- Inside the outer half of a drone's elevon, this part carries two thin shells and turns on the hinge's middle support.
- Datum: the elevon's inner end, on the hinge axis. The hinge is swept 22.4° to the span.
- Hinge: a fixed 3 mm carbon rod. A fixed lug on it, 4 wide, is centred 278.9 along the hinge. The elevon's end stops allow 0.3 mm of play.
- A 6 mm carbon tube round the rod stiffens the elevon from near the lug to its outer end.
- Shells: 0.5 mm sheet, split at mid-height along nose and tail. Outside nose radius 6.5 near the lug and 5 at the outer end; about 89 mm from hinge to trailing edge, falling to 78.
- An end rib's plug starts 490 along the span.
- Load: 8 N at the middle bearing at 110 km/h. The elevon turns 25° each way.
- 300 a year.

Thin sheet needs support at short steps and something to glue its seams to. A light grid does both, and printing it in PA12 gives the tapered, swept form without tools. Eight ribs, each 1 mm thick, stand about 32 mm apart. Strips 1.6 mm wide at the nose and 4 mm at the tail join them and back the shells' seams. The outline lies 0.6 mm inside the elevon's surface, for sheet and glue.

The bearing is part of the frame: a bore of 3.05 mm, 5 mm long, reamed after printing because a printed hole is too rough for a hinge. Its pressure is only 8 / (3 x 5) = 0.5 MPa. Its face stands 0.7 mm from the lug. As the end stops allow just 0.3 mm, the middle never rubs sideways.

Behind the bearing the bore widens to 6.2 mm, and the stiffening tube is bonded in there and runs on through the ribs.

The model, in CadQuery:

```python
"""Outer elevon frame."""

import math
import cadquery as cq

BOND = 0.1
SWEEP = 29.5
HALF_SPAN = 1400
CHORDS = (600, 316)  # at the middle and at the tip
DEPTHS = (54, 15)
EDGE_R = 2.5  # the trailing edge's round, and the least one at the nose
CAMBER = 1.7
SKIN = 0.5
ELEVON_X = (886, 1386)
HINGE_U = 0.76
HINGE_ROD = 3
HINGE_TUBE = 6
HINGE_BORE = HINGE_ROD + 0.05  # reamed
MIDDLE_LUG = 4
MIDDLE_PLAY = 0.7
MIDDLE_BEARING = 5
ELEVON_BAYS, ELEVON_WEB, ELEVON_LANDS = 7, 1, (1.6, 4)  # of each frame; the strips under the shells' seams at nose and tail
HORN_RIB_W, END_RIB_W, ELEVON_LAP = 22, 2, 8


def cos(angle):
    return math.cos(math.radians(angle))


def tan(angle):
    return math.tan(math.radians(angle))


def foil(x, u, side, inset=0.0):
    """A point of the upper (1) or lower (-1) side at the share u of the chord, inset under the surface."""
    ends = []
    for k in (0, 1):
        def core(t):
            s = t * t
            half = 5 * (0.2969 * t - 0.126 * s - 0.3516 * s**2 + 0.2843 * s**3 - 0.1036 * s**4)  # NACA four-digit thickness
            return cq.Vector(k * HALF_SPAN, k * HALF_SPAN * tan(SWEEP) + EDGE_R + s * (CHORDS[k] - 2 * EDGE_R), (DEPTHS[k] - 2 * EDGE_R) * (CAMBER * s * (1 - s) ** 2 + side * half))

        t = math.sqrt(u)
        way = (core(t + 1e-5) - core(t - 1e-5)).normalized()
        ends.append(core(t) + cq.Vector(0, -way.z, way.y) * (side * (EDGE_R - inset)))
    return ends[0] + (ends[1] - ends[0]) * (x / HALF_SPAN)


def mean_line(x, u):
    return (foil(x, u, 1, EDGE_R) + foil(x, u, -1, EDGE_R)) * 0.5


HINGE_ENDS = [mean_line(x, HINGE_U) for x in ELEVON_X]
HINGE_WAY = HINGE_ENDS[1] - HINGE_ENDS[0]
ELEVON_UP = HINGE_WAY.cross(mean_line(sum(ELEVON_X) / 2, 1) - HINGE_ENDS[0]).normalized()
ELEVON = cq.Plane(HINGE_ENDS[0], cq.Vector(1, 0, 0) - ELEVON_UP * ELEVON_UP.x, ELEVON_UP)  # x along the span
HINGE_SWEEP = math.degrees(HINGE_WAY.getAngle(ELEVON.xDir))
ELEVON_L, HINGE_L = ELEVON_X[1] - ELEVON_X[0], HINGE_WAY.Length
HINGE_TUBE_ENDS = (HORN_RIB_W, HINGE_L - END_RIB_W - 3)
HINGE_MIDDLE = sum(HINGE_TUBE_ENDS) / 2


def band(x0, x1, front, back):
    """In plan, between two stations and two lines along the span."""
    return cq.Workplane("XY").polyline([(x0, front(x0)), (x1, front(x1)), (x1, back(x1)), (x0, back(x0))]).close()


def elevon_section(x, inset):
    """A round nose about the hinge and flat sides to the round trailing edge."""
    at = ELEVON_X[0] + x
    nose, tail = (foil(at, HINGE_U, 1) - foil(at, HINGE_U, -1)).Length / 2 - 0.2 - inset, EDGE_R - inset
    axis = cq.Vector(x, x * tan(HINGE_SWEEP), 0)
    end = axis + cq.Vector(0, mean_line(at, 1).y - mean_line(at, HINGE_U).y, 0)
    lean = (nose - tail) / (end - axis).Length
    up, down, aft = cq.Vector(0, lean, math.sqrt(1 - lean**2)), cq.Vector(0, lean, -math.sqrt(1 - lean**2)), cq.Vector(0, 1, 0)
    return cq.Wire.assembleEdges([
        cq.Edge.makeThreePointArc(axis + down * nose, axis - aft * nose, axis + up * nose),
        cq.Edge.makeLine(axis + up * nose, end + up * tail),
        cq.Edge.makeThreePointArc(end + up * tail, end + aft * tail, end + down * tail),
        cq.Edge.makeLine(end + down * tail, axis + down * nose),
    ])


def elevon(x0, x1, inset=0.0):
    return cq.Solid.makeLoft([elevon_section(x, inset) for x in (x0, x1)], True)


MIDDLE_GAP = MIDDLE_LUG / 2 + MIDDLE_PLAY


def middle_bearing(depth=0.0):
    """The face outboard of the middle lug, or a plane at a depth behind it; z points outboard along the hinge."""
    along = cq.Vector(1, tan(HINGE_SWEEP), 0).normalized()
    return cq.Workplane(cq.Plane(along * (HINGE_MIDDLE + MIDDLE_GAP + depth), cq.Vector(0, 0, 1), along))


x0 = HINGE_MIDDLE * cos(HINGE_SWEEP) + 8
x1 = ELEVON_L - END_RIB_W - ELEVON_LAP - BOND
edge = lambda x: elevon_section(x, SKIN + BOND).BoundingBox()
nose, tail = (lambda x: edge(x).ymin + ELEVON_LANDS[0]), (lambda x: edge(x).ymax - ELEVON_LANDS[1])
pitch = (x1 - x0 - ELEVON_WEB) / ELEVON_BAYS

frame = cq.Workplane(obj=elevon(x0, x1, SKIN + BOND))
for k in range(ELEVON_BAYS):
    frame = frame.cut(band(x0 + k * pitch + ELEVON_WEB, x0 + (k + 1) * pitch, nose, tail).extrude(DEPTHS[1], both=True))

frame = (
    frame
    .union(middle_bearing().circle(HINGE_TUBE / 2 + 1.3).extrude(MIDDLE_BEARING + ELEVON_LAP))
    .cut(middle_bearing().circle(HINGE_BORE / 2).extrude(MIDDLE_BEARING))
    .cut(middle_bearing(MIDDLE_BEARING).circle(HINGE_TUBE / 2 + BOND).extrude(HINGE_L))
)

result = frame
```
